An encoder with its own bearings sits on the end of a motor shaft. Its body must be kept from turning, yet be free to follow the shaft's run-out.

- Fixed side: two M3 screws on a 58 mm circle, 180° apart.
- Encoder side: two feet, 6 mm across, with M2.5 threads on a 30 mm circle, at 90° to the M3 screws.
- Both sides clamp in the same plane; the encoder's feet leave a 1 mm gap to its body.
- Shaft through the middle, 9 mm across.
- The encoder's hub turns with the shaft. It is 14 mm across and stands 0.8 mm out of the encoder's body, toward the mount.
- Run-out 0.05 mm may load the encoder's bearings with 5 N at most.
- Stiff against rotation, as any twist is a position error.
- The encoder's zero is set by turning it up to 1.5° either way before tightening.
- Surrounding bore 72 mm.
- 30,000 pieces a year.

Free sideways but stiff in rotation calls for a gimbal, and here it can be cut flat from one sheet: 301 spring steel, 0.3 mm thick, in a progressive die.

Two pairs of beams do the work, each 0.7 mm wide. The pair at the encoder's feet is 30 mm long and bends in one direction; the pair at the wings is 24 mm long and bends in the other. Slits 1 mm wide part them from the frame. I estimate under 70 N/mm across the shaft, so 0.05 mm gives 3.5 N, and about 1500 N m/rad against turning. Both are still to be measured.

The wings reach a radius of 33 mm, inside the 72 mm bore. Their screw slots allow 1 mm each way at 29 mm radius, or about 2°, for setting the zero. The 15 mm centre hole clears the shaft by 3 mm, but its size comes from the encoder's 14 mm hub, which turns only 0.2 mm behind the sheet. The foot screws' play lets the sheet sit 0.2 mm off centre, and if it then flexes 0.2 mm along the shaft, the hub would rub on the edge of a 14 mm hole. At 15 mm there is 0.5 mm round the hub, and 0.25 mm is left after that play and the run-out. Sharp corners are rounded 0.3 mm, as the beams flex on every turn.

The model, in build123d:

```python
"""Encoder mount. A flat gimbal, its wings along x: the feet's beams bend along y and the wings' along x. It takes under 70 N/mm across the shaft
and less along it, but 1500 N m/rad against turning. Its slots set the encoder's zero."""

from build123d import *

CLEAR = {2.5: 2.9, 3: 3.4, 4: 4.5}
WING_CIRCLE = 58
MOUNT_T = 0.3
MOUNT_BORE, WING_ROOT, WING_TIP, WING_W, WING_NECK, WING_SLOT = 15, 25.5, 33, 9, 4, 2
BEAM_W, BEAM_GAP, FOOT_BEAM_L, WING_BEAM_L, WING_BEAM_RADIUS = 0.7, 1, 30, 24, 24
FOOT_CIRCLE = 30
FOOT_D = 6


def sharp_corners(sketch):
    ends = [(a % 1, b % 0, b @ 0) for wire in sketch.wires() for edges in [wire.order_edges()] for a, b in zip(edges[-1:] + edges[:-1], edges)]
    return [sketch.vertices().sort_by_distance(place)[0] for before, after, place in ends if before.get_angle(after) > 10]


foot, pad, inset = FOOT_CIRCLE / 2, FOOT_D / 2 + 0.2, (BEAM_W + BEAM_GAP) / 2
with BuildPart() as mount:
    with BuildSketch() as flat:
        RectangleRounded(2 * WING_BEAM_RADIUS + BEAM_W, FOOT_CIRCLE + BEAM_W, 2)
        Circle(MOUNT_BORE / 2, mode=Mode.SUBTRACT)  # clears the encoder's 14 mm hub, which turns close behind
        # slits part the beams from the frame
        with PolarLocations(WING_BEAM_RADIUS - inset, 2):
            SlotOverall(WING_BEAM_L, BEAM_GAP, rotation=90, mode=Mode.SUBTRACT)
        with PolarLocations(foot - inset, 2, 90):
            SlotOverall(FOOT_BEAM_L, BEAM_GAP, rotation=90, mode=Mode.SUBTRACT)
        with PolarLocations(foot, 2, 90):
            Circle(pad + BEAM_GAP, mode=Mode.SUBTRACT)
            Rectangle(BEAM_W, FOOT_BEAM_L)
            Circle(pad)
            Circle(CLEAR[2.5] / 2, mode=Mode.SUBTRACT)
        # wings
        with PolarLocations(WING_BEAM_RADIUS, 2):
            Rectangle(WING_TIP - WING_BEAM_RADIUS, WING_NECK, align=(Align.MIN, Align.CENTER))
        with PolarLocations(WING_ROOT, 2):
            RectangleRounded(WING_TIP - WING_ROOT, WING_W, 2, align=(Align.MIN, Align.CENTER))
        with PolarLocations(WING_CIRCLE / 2, 2):
            SlotCenterToCenter(WING_SLOT, CLEAR[3], rotation=90, mode=Mode.SUBTRACT)
        fillet(sharp_corners(flat), MOUNT_T)
    extrude(amount=MOUNT_T, dir=(0, 0, 1))

result = mount.part
```
